When a linear carriage comes off its rail, this part keeps the two upper rows of balls from dropping out.

- Datum: x from the rail's middle, z from the carriage's underside.
- Balls: 3.175 mm, rows at x ±10.1, z 9.2. Each raceway's lower edge is at x ±10.25, z 7.55.
- Rail, when fitted: top at z 9.5, 15.8 mm wide there, with 45° corners down to x ±10, z 7.4. Touch neither the rail nor the loaded balls.
- Channel roof at z 12.4.
- End caps, with faces 29 mm apart, each have two sockets 3.2 mm wide, 1.4 mm high and 2.9 mm deep, at x ±6, z 11.3.
- Load: only the weight and push of loose balls. Greased, −10 to 70 °C.
- 100,000 a year.

A ball escapes through the gap between this part and the raceway's lower edge, so that gap sets the shape. Two ribs, 1.6 mm wide, reach down to z 9.6. Each leaves √(1.905² + 2.05²) = 2.80 mm, and under 3.0 mm with the play in the sockets, against a 3.175 mm ball.

The ribs are hollowed to 1.8 mm radius about the row, which keeps them 0.21 mm off the loaded balls when the strip is centred, and cut back 0.25 mm from the rail. A 1.2 mm web joins them over the rail, so one strip serves both rows.

It is injection moulded in acetal, parted through the web. The strip is 28.8 mm long, 0.1 mm short of each cap. Tabs of 3 x 1.2 mm float in the sockets with 0.1 mm a face, and their 0.35 mm lead-ins help the second cap find them.

CAD program (CadQuery, mm):

```python
"""Upper retainer. Keeps both upper rows in their raceways; its tabs sit in the caps."""

import cadquery as cq

RAIL_W = 20
RAIL_H = 15.5
GROUND_GAP = 6
RAIL_TOP = RAIL_H - GROUND_GAP
SHOULDER_H, RAIL_PLAY = 1.8, 0.25
ROW_X, ROW_MID, ROW_GAP = 10.1, 6.5, 5.4
LENGTH = 29
CHANNEL_H = 12.4
FIT = 0.1
STRIP_L = LENGTH - 2 * FIT
TENON_L = 2.8
KEEP_R, KEEP_H = 1.8, 6.2  # radius of the ribs' hollows, and twice the height of the ribs' lower edges above ROW_MID
WEB_Z, WEB_T, TAB_X, TAB_W, TAB_LEAD, RIB_X, RIB_W = 11.3, 1.2, 6, 3, 0.35, 9.1, 1.6
SIDES = (1, -1)

ROWS = [(side * ROW_X, ROW_MID + ROW_GAP / 2) for side in SIDES]


def both_sides(half):
    """A symmetric outline from the corners of its right half."""
    return [*half, *[(-x, y) for x, y in reversed(half)]]


def rail_head(grow):
    """The upper half of the rail's head, grown all round."""
    x, high = RAIL_W / 2, ROW_MID + SHOULDER_H / 2
    corners = [(x, ROW_MID), (x, high), (x - (RAIL_TOP - high), RAIL_TOP)]
    return (
        cq.Workplane("XZ")
        .polyline(both_sides(corners))
        .close()
        .offset2D(grow, "intersection")
        .extrude(STRIP_L / 2, both=True)
    )


low = ROW_MID + KEEP_H / 2

web = cq.Workplane("XY", origin=(0, 0, WEB_Z)).box(2 * RIB_X, STRIP_L, WEB_T)
ribs = (
    cq.Workplane("XY", origin=(0, 0, low))
    .rarray(2 * RIB_X - RIB_W, 1, 2, 1)
    .box(RIB_W, STRIP_L, CHANNEL_H - 2 * FIT - low, centered=(True, True, False))
)
rows = cq.Workplane("XZ").pushPoints(ROWS).circle(KEEP_R).extrude(STRIP_L / 2, both=True)
tabs = (
    cq.Workplane("XY", origin=(0, 0, WEB_Z))
    .rarray(2 * TAB_X, 1, 2, 1)
    .box(TAB_W, STRIP_L + 2 * TENON_L, WEB_T)
)

result = (
    web.union(ribs)
    .cut(rows)
    .cut(rail_head(RAIL_PLAY))
    .union(tabs)
    .faces("<Y or >Y")
    .edges()
    .chamfer(TAB_LEAD)
)
```
